This piece closes a deep-sea vehicle's belly from 1,300 to 1,930 mm aft of the nose, below a 10 mm floor 260 mm above the keel, 440 mm wide at the piece's ends, less a 270 mm window in the middle, and 540 mm from 1,370 to 1,860 mm, with M10 threads at 1,340 and 1,890 mm, 170 mm each side; it should add little lift so low, stand 46 MPa, and bear on the ship's cradle at its ends under up to half of 1,500 kg. Two drop weights, 240 mm across and 110 mm high from the keel, must fall freely at 1,475 and 1,755 mm from 90 mm magnets that hang from the floor, pushed by 23 mm springs 85 mm fore and aft of each centre, which bear at 116 mm with 110 N. Sonar arrays fill both lower edges from 1,326 to 1,906 mm, outside 234 mm and below 130 mm, on 28 mm posts 255 mm out at 1,400 and 1,830 mm, with 20 mm plugs at 1,570 mm; two blocks a year.

Syntactic foam that crushes at 63 MPa stands the depth, and at two a year it is milled from a bonded block and painted.

To add little lift, the block is hollowed from above to an open tub that floods. Its floor lies at 155 mm, and at 135 mm in the middle. That leaves 23 mm over the weights and the sonars, and 19 mm over the spring seats.

The weights hang in 250 mm wells, 5 mm clear all round, with a 30 mm web between them. Holes of 100 mm pass the magnets and drain the tub. The sonar posts have 2 mm of room all round.

End walls 22 mm thick bear on the floor above the cradle, over 85 mm on each side of its window. Half the vehicle on one wall is 7,400 N / 3,700 mm² = 2 MPa. Bosses round the four bolts leave 48 mm of foam under the floor to clamp.

The model, in CadQuery:

```python
"""Weight block."""

import math
import cadquery as cq

HULL = [
    (0, 10, 530, 590, 560, 2.0, 2.0),
    (8, 42, 440, 662, 555, 2.0, 2.2),
    (32, 80, 356, 740, 550, 2.05, 2.5),
    (85, 132, 270, 846, 550, 2.1, 2.9),
    (185, 198, 188, 978, 550, 2.2, 3.4),
    (340, 256, 116, 1112, 550, 2.25, 3.8),
    (560, 302, 46, 1226, 550, 2.25, 4.0),
    (850, 333, 8, 1292, 550, 2.2, 4.2),
    (1200, 348, 2, 1317, 550, 2.2, 4.2),
    (1550, 350, 2, 1322, 550, 2.2, 4.2),
    (1900, 338, 14, 1297, 550, 2.2, 4.2),
    (2250, 309, 52, 1231, 552, 2.2, 4.2),
    (2600, 255, 124, 1133, 558, 2.2, 3.8),
    (2930, 184, 226, 1016, 570, 2.25, 3.45),
    (3230, 109, 340, 896, 588, 2.4, 3.35),
    (3500, 38, 459, 780, 610, 2.7, 3.3),
]
LENGTH, FAR = HULL[-1][0], 1500
GAP = 1  # each block stands this far back from a seam
BELLY_JOINTS = (1300, 1930)
BILGE = 270
CORNER = 12  # inside corners of milled pockets
TUBS = [(155, (1323, 300), (1907, 285)), (135, (1341, 205), (1889, 205))]
BOSS_R, TIER_Z, TIER_STEP = 32, 155, 18  # bosses round the bolts; below this floor the walls stand in by a step
PLATE = 10
FLOOR_Z = BILGE - PLATE
EAR_Y = 270
BOLT_HOLE = 13
BOLT_RECESS = 28
WASHER_T = 2
SHORT = 60
LONG = 160
BELLY_BOLTS = [(1340, 170), (1890, 170)]
SIDESCAN_X, SIDESCAN_Y, SIDESCAN_Z, SIDESCAN_BOLTS, SIDESCAN_PLUG = (1320, 1912), 230, 130, [(1400, 255), (1830, 255)], (1570, 255)
SONAR_POST_D = 28
SONAR_GAP = 2
WEIGHT_X = (1475, 1755)
WEIGHT_D = 240
WEIGHT_TOP = 110
RELEASE_D = 90
EJECTOR_X = 85
EJECTOR_D = 23
EJECTOR_L = 36
EJECTOR_SINK = 30

SIDES = (-1, 1)


def slab(x, y, z):
    """A box between the limits given on each axis."""
    return cq.Workplane(origin=(min(x), min(y), min(z))).box(
        abs(x[1] - x[0]), abs(y[1] - y[0]), abs(z[1] - z[0]), centered=False
    )


def pegs(points, z, d, length):
    """Upright cylinders that start at the points; a negative length runs down."""
    return cq.Workplane(origin=(0, 0, z)).pushPoints(points).circle(d / 2).extrude(length)


def station(x, half, keel, back, mid, above, below):
    """The hull's outline at one station."""
    points = []
    for k in range(33):
        across, up = -math.sin(math.pi * k / 16), -math.cos(math.pi * k / 16)
        high, full = (back - mid, above) if up > 0 else (mid - keel, below)
        reach = (abs(across) ** full + abs(up) ** full) ** (-1 / full)
        points.append(cq.Vector(x, half * reach * across, mid + high * reach * up))
    tangent = cq.Vector(0, -half * math.pi / 16, 0)
    edge = cq.Edge.makeSpline(points, tangents=[tangent, tangent], parameters=list(range(33)), scale=False)
    return cq.Wire.assembleEdges([edge])


def both_sides(points):
    """The points to port and starboard."""
    return [(x, side * y) for x, y in points for side in SIDES]


def tub(floor, fore, aft):
    """One tier of the tub, milled round the bosses."""
    bolts = both_sides(BELLY_BOLTS)
    boss_d = 2 * (BOSS_R + TIER_STEP * (floor < TIER_Z))
    return (
        cq.Workplane(origin=(0, 0, floor))
        .polyline([fore, aft, (aft[0], -aft[1]), (fore[0], -fore[1])])
        .close()
        .extrude(BILGE)
        .cut(pegs(bolts, floor, boss_d, BILGE))
        # the corners all lie clear of the bolts' centre lines
        .edges("|Z")
        .filter(lambda e: all(abs(abs(e.Center().y) - y) > 1 for _, y in BELLY_BOLTS))
        .fillet(CORNER)
    )


# A slice of the belly, let in under the floor
hull = cq.Workplane(obj=cq.Solid.makeLoft([station(*row) for row in HULL]))
block = hull.intersect(
    slab((BELLY_JOINTS[0] + GAP, BELLY_JOINTS[1] - GAP), (-FAR, FAR), (-10, BILGE - GAP))
)
block = block.cut(slab((0, LENGTH), (-EAR_Y - 2, EAR_Y + 2), (FLOOR_Z, FAR)))

# A tub that floods
for floor, fore, aft in TUBS:
    block = block.cut(tub(floor, fore, aft))

# Recess and clearance hole for bolts whose washers bear at the seats
seat_z = FLOOR_Z - (SHORT - WASHER_T - PLATE)
block = block.cut(pegs(both_sides(BELLY_BOLTS), seat_z, BOLT_RECESS, -500))
block = block.cut(pegs(both_sides(BELLY_BOLTS), seat_z, BOLT_HOLE, LONG))

# Drop weights and their releases
weights = [(x, 0) for x in WEIGHT_X]
block = block.cut(pegs(weights, WEIGHT_TOP + 2, WEIGHT_D + 10, -200))
block = block.cut(pegs(weights, 0, RELEASE_D + 10, BILGE))

# Sidescan sonars
for side in SIDES:
    pocket = slab(SIDESCAN_X, (side * SIDESCAN_Y, side * FAR), (-10, SIDESCAN_Z + SONAR_GAP))
    block = block.cut(pocket.edges("|Z").fillet(CORNER))
block = block.cut(pegs(both_sides(SIDESCAN_BOLTS), 0, SONAR_POST_D + 2 * SONAR_GAP, BILGE))
block = block.cut(pegs(both_sides([SIDESCAN_PLUG]), 0, BOLT_RECESS, BILGE))

# Ejectors
ejectors = [(x + side * EJECTOR_X, 0) for x in WEIGHT_X for side in SIDES]
block = block.cut(pegs(ejectors, WEIGHT_TOP, EJECTOR_D + 2, EJECTOR_L - EJECTOR_SINK))

result = block
```
